A gantry's wheels turn on fixed axles, and each axle needs a keeper that stops it from turning or sliding out, yet comes off with a hand key. The axle is 30 mm in diameter and sticks out 14 mm from the truck's flat outer side. Across its upper half is a milled slot 7 mm wide, starting 0.5 mm inside that side, with a flat floor 10 mm above the axle's centre. The truck has two M6 threads, 22 mm either side of the centre and 25 mm above it. Sideways scrubbing of the wheel can push the axle with about 500 N. Dust and slag surround it. Make 240 a year.

A flat plate dropped into the slot stops both movements at once: its faces hold the axle lengthways, and its lower edge lies on the slot's floor and prevents turning.

It is laser-cut from 6 mm S235, tumbled and painted. In the 7 mm slot that leaves 0.5 mm on each side, enough for paint and dirt.

The plate reaches 5 mm into the axle, over a chord of 22 mm. The contact area is about 75 mm², so 500 N presses with only 7 MPa.

It is 70 mm long and 27 mm high, with 3 mm corners. That puts both screws beside the axle with about 9 mm of metal around their holes. The holes are 6.6 mm, so the plate can settle on the slot's floor before the M6 screws are tightened.

The model, in FreeCAD:

```python
"""Axle keeper."""

import FreeCAD as App
import Part
from FreeCAD import Vector

NEAR = Vector(0, -1, 0)
CLEAR = {3: 3.4, 4: 4.5, 5: 5.5, 6: 6.6, 8: 9, 10: 11, 12: 13.5}


def both(half, middle=0):
    return (middle - half, middle + half)


KEEPER_T, KEEPER_Z, KEEPER_SCREW_X, KEEPER_SCREW_Z = 6, 10, both(22), 25


def block(xs, ys, zs):
    """A box between three pairs of limits."""
    size = [b - a for a, b in (xs, ys, zs)]
    return Part.makeBox(*size, Vector(xs[0], ys[0], zs[0]))


def drill(shape, d, points, way, depth):
    return shape.cut([Part.makeCylinder(d / 2, depth, p, way) for p in points])


keeper = block(both(35), (-KEEPER_T, 0), (KEEPER_Z, KEEPER_Z + 27))
corners = [e for e in keeper.Edges if abs(e.BoundBox.YLength - KEEPER_T) < 0.01]
keeper = keeper.makeFillet(3, corners)
screws = [Vector(x, 0, KEEPER_SCREW_Z) for x in KEEPER_SCREW_X]
keeper = drill(keeper, CLEAR[6], screws, NEAR, KEEPER_T)

result = keeper
Part.show(result)
```
